Each lift motor's speed controller sits in a closed pod under its rotor. This part closes the pod from below and gets the heat out. Datum: the rotor's axis; x away from the boom, y across; the pod's floor is z 0.

- Controller: flat base 60 x 26 mm centred at x -9.5, with M3 threads at x -30 and 6, y 0. It loses about 15 W in hover.
- Opening in the pod's shell: a disc of 55.6 mm with a tongue 30 mm wide reaching to x -45.8.
- The pod takes two 2.2 mm screws, 24 mm from the axis at 125° and 305°. Their heads are 4.2 mm across, those of the M3 screws 5.7 mm.
- Below is open air, with a rotor wash near 10 m/s.
- Rain that gets in must drain.
- 400 a year.

Fins are needed, and 400 pieces a year don't pay for a die of my own shape. Stock heat sink profiles space their fins evenly over the whole width, and these fins are not spaced so. I therefore saw lengths from 60 x 8 mm flat bar in 6063, mill the fins and the outline, and drill the holes in a jig.

The outline is a 55 mm disc with a tongue 29.4 mm wide, about 0.3 mm inside the opening. The back is flat and 1.6 mm thick, so the controller lies on it fully with thermal paste.

Eight fins, 1.2 mm thick and 5 mm high, run lengthwise, six of them out onto the tongue. Their spacing leaves 6.6 mm free in the middle for the 5.7 mm heads, and the outermost fins stop 0.5 mm short of the pod's screw heads. No fin has to be cut away for a screw.

Fins and base give about 0.008 m². At an assumed 60 W/m²K that is 0.5 W/K, so 15 W warms the plate by some 30 K, which is to be tested in hover.

Two 3 mm drains lie at x ±4, y ±22, outside the fins.

CAD program (build123d, mm):

```python
"""Cooling plate. Closes the pod from below, but for two drains; the controller is screwed to it on thermal paste, and its fins stand in the rotor's wash."""

from build123d import *

CLEAR_SMALL = 2.4
CLEAR_M3 = 3.4
MOUNT_NECK = (45.5, 29.4, 10)
COOLING, COOLING_SCREW, COOLING_FIN, COOLING_FIN_YS = (55, 1.6), (24, 125), (1.2, 5), (3.9, 8.1, 12.3, 16.5)  # screws: radius, angle
DRAIN_D, DRAIN_AT = 3, (4, 22)  # two drains in the cooling plate
LIFT_ESC_SCREWS = (-30, 6)
BOTH = (1, -1)
COOLING_SCREWS = [Rot(0, 0, COOLING_SCREW[1] + turn) * Pos(COOLING_SCREW[0], 0, 0) for turn in (0, 180)]


def cooling_outline(grown=0.0):
    """A disc under the motor with a tongue toward the boom."""
    with BuildSketch() as outline:
        Circle(COOLING[0] / 2 + grown)
        RectangleRounded(MOUNT_NECK[0] + grown, MOUNT_NECK[1] + 2 * grown, 3 + grown, align=(Align.MAX, Align.CENTER))
        fillet([v for v in outline.vertices() if -COOLING[0] / 2 < v.X < 0], 6 - grown)
    return outline.sketch


def cooling_section(wide):
    """The finned section, so wide (y, z): its flat back is z = 0, and its fins hang down."""
    (thick, high), base = COOLING_FIN, COOLING[1]
    with BuildSketch() as section:
        Rectangle(wide, base, align=(Align.CENTER, Align.MAX))
        with Locations(*[(s * y, -base) for y in COOLING_FIN_YS for s in BOTH]):
            Rectangle(thick, high, align=(Align.CENTER, Align.MAX))
    return section.sketch


def cooling_holes():
    return [*[(place, CLEAR_SMALL) for place in COOLING_SCREWS], *[(Pos(x, 0, 0), CLEAR_M3) for x in LIFT_ESC_SCREWS], *[(Pos(s * DRAIN_AT[0], s * DRAIN_AT[1], 0), DRAIN_D) for s in BOTH]]


with BuildPart() as sink:
    extrude(Plane.YZ * cooling_section(COOLING[0] + 2), 50, both=True)
    extrude(cooling_outline(), -10, mode=Mode.INTERSECT)
    for place, d in cooling_holes():
        with Locations(place):
            Cylinder(d / 2, 20, mode=Mode.SUBTRACT)

result = sink.part
```
